At the back of a hospital robot, staff need a grip for one or both hands that takes 250 N, backward or downward. The datum is the centre of a steel bracket's upright rear face; the load acts 60 mm behind it and 45 mm above. The bracket is 3 mm thick and has 6 mm holes at ±60 mm sideways and ±6 mm in height. The body's skin, gently curved and leaning forward, lies 21 mm behind the bracket, with openings 14 mm wide and 26 mm high in line with the holes. Between them, eleven upright slots over a width of 85 mm, centred 16 mm up, draw in a fan's air; they should be shielded from splashes. Cleaning fluid mustn't collect. Leave the body free from 70 mm above the datum. 1,500 a year.

A pocket round the air slots can be both grip and splash guard. I mould it in ABS with 4 mm walls, closed below and behind, open at the top over a width of 190 mm. Fingers go down into about 29 mm between skin and grip, and the air takes the same way. So the pocket stops splashes from behind, the sides and below, but not what falls in or runs down the skin from above: wipe there with a damp cloth, and don't spray. Two notches, 8 mm wide, drain the pocket's floor along the skin. They lie at ±115 mm, where the skin curves forward and the floor is lowest: at ±100 mm they would leave a puddle up to about 2.5 mm deep at each end.

The front edge follows the body and is bonded to it, but I don't count on glue for the load. Four bosses, 11 mm across, pass through the body's openings to the bracket. If they carry everything, the downward load is the worst: 250 N × 60 mm tips the handle about the bosses' lower edge, 17.5 mm under the upper screws, or at worst about the lower screws, 12 mm under them. Each upper screw then holds 430 to 625 N. It's a 5.5 × 22 mm tapping screw, with 19 mm in plastic.

A 2.5 mm web joins the bosses of each pair, and a 2.2 mm gusset runs from them up to the grip, so a hand's weight doesn't hang on the back wall alone. Bosses, web and gusset all point forward and taper by half a degree, so the core draws straight out.

The model, in CadQuery:

```python
"""Handle. The origin is on the floor under the robot's middle, with +X forward and +Z up; the brief's datum is at (-170, 0, 900)."""

import math
import cadquery as cq

FULLNESS = 0.69  # length of the arcs' handles
THIN = 2.5  # web between the bosses
BOND = 0.1  # glue line
WAIST_Z, WAIST_X, WAIST_Y = 570, 207, 193
LEAN_X, LEAN_Y = 0.048, 0.044  # the body narrows by so much for each mm of height
HANDLE = [(-125, 130, 852, 949), (-180, 125, 875, 947), (-215, 121, 894, 946), (-240, 118, 914, 945)]  # x, half width, bottom, top
HANDLE_CORNER, HANDLE_END_R, HANDLE_WALL = 14, 12, 4
GRIP_X, GRIP_W = -218, 190  # opening in the handle's top
WEEP_Y, WEEP_W = 115, 8  # notches that drain the handle, at its floor's lowest points


def four(x, y, at=(0, 0)):
    return [(at[0] + sx * x, at[1] + sy * y) for sx in (1, -1) for sy in (1, -1)]


RIB = 2.2
HANDLE_BRACKET_X = -170
HANDLE_BOSS_Y = 60
HANDLE_BOSS_Z = 900
HANDLE_BOSS_PITCH = 12
GUSSET_X = -189
HANDLE_BOSSES = four(HANDLE_BOSS_Y, HANDLE_BOSS_PITCH / 2, (0, HANDLE_BOSS_Z))
FAR = 400  # beyond every cover


def tan(degrees):
    return math.tan(math.radians(degrees))


def pin(start, way, length, d, draft):
    """A round post of diameter d at its start, that widens by its draft along way."""
    return cq.Solid.makeCone(d / 2, d / 2 + length * tan(draft), length, cq.Vector(*start), cq.Vector(*way))


def section(z, a, b):
    """A rounded square, 2a long and 2b wide."""
    quarter = [(a, 0), (a, FULLNESS * b), (FULLNESS * a, b), (0, b)]
    arcs = [
        cq.Edge.makeBezier([cq.Vector(sx * x, sy * y, z) for x, y in quarter[:: sx * sy]])
        for sx, sy in ((1, 1), (-1, 1), (-1, -1), (1, -1))
    ]
    return cq.Wire.assembleEdges(arcs)


def cone_row(z, inset=0):
    return z, WAIST_X - LEAN_X * (z - WAIST_Z) - inset, WAIST_Y - LEAN_Y * (z - WAIST_Z) - inset


def upper_skin(inset):
    rows = [section(*cone_row(z, inset)) for z in (480, 1100)]
    return cq.Workplane(obj=cq.Solid.makeLoft(rows, True))


def handle_body(inset):
    sections = []
    for x, half, low, high in HANDLE:
        outline = (
            cq.Workplane("YZ", origin=(x + inset, 0, (low + high - 0.4 * inset) / 2))
            .rect(2 * (half - inset), high - low - 1.6 * inset)
            .val()
        )
        sections.append(outline.fillet2D(HANDLE_CORNER - inset, outline.Vertices()))
    return (
        cq.Workplane(obj=cq.Solid.makeLoft(sections))
        .faces("<X")
        .edges()
        .fillet(HANDLE_END_R - inset)
    )


def grip_opening():
    return (
        cq.Workplane("XY", origin=(0, 0, HANDLE[-1][3] - 5))
        .polyline([(GRIP_X, -GRIP_W / 2), (0, -GRIP_W / 2 - 4), (0, GRIP_W / 2 + 4), (GRIP_X, GRIP_W / 2)])
        .close()
        .extrude(20)
        .edges("|Z")
        .fillet(20)
    )


def weep_holes():
    slabs = (
        cq.Workplane("XY")
        .pushPoints([(0, WEEP_Y), (0, -WEEP_Y)])
        .rect(2 * FAR, WEEP_W)
        .extrude(HANDLE_BOSS_Z)
    )
    return upper_skin(-4).intersect(slabs)


seats = [(HANDLE_BRACKET_X, y, z) for y, z in HANDLE_BOSSES]
foot, top = HANDLE_BOSS_Z + HANDLE_BOSS_PITCH / 2, HANDLE[-1][3]

handle = (
    handle_body(0)
    .cut(handle_body(HANDLE_WALL))
    .cut(upper_skin(-BOND))
    .cut(grip_opening())
    .cut(weep_holes())
)

# on each side two bosses, their web and a gusset up to the grip take a hand's weight
gussets = (
    cq.Workplane("ZY", origin=(GUSSET_X, 0, 0))
    .pushPoints([((foot + top) / 2, HANDLE_BOSS_Y), ((foot + top) / 2, -HANDLE_BOSS_Y)])
    .rect(top - foot, RIB)
    .extrude(55, taper=-0.5)
)
above = (
    cq.Workplane("XZ")
    .polyline([(GRIP_X - 1, top), (GUSSET_X, foot + 3), (0, foot + 3), (0, top + 5), (GRIP_X - 1, top + 5)])
    .close()
    .extrude(FAR, both=True)
)
webs = (
    cq.Workplane("ZY", origin=(HANDLE_BRACKET_X, 0, 0))
    .pushPoints([(HANDLE_BOSS_Z, HANDLE_BOSS_Y), (HANDLE_BOSS_Z, -HANDLE_BOSS_Y)])
    .rect(HANDLE_BOSS_PITCH, THIN)
    .extrude(70, taper=-0.5)
)
bosses = gussets.cut(above).union(webs)
for seat in seats:
    bosses = bosses.union(pin(seat, (-1, 0, 0), 70, 11, 0.5))
handle = handle.union(bosses.intersect(handle_body(HANDLE_WALL / 2)))

bore_limit = handle_body(HANDLE_WALL - 0.5)
for seat in seats:
    handle = handle.cut(bore_limit.intersect(pin(seat, (-1, 0, 0), 62, 4.4, -0.5)))

result = handle
```
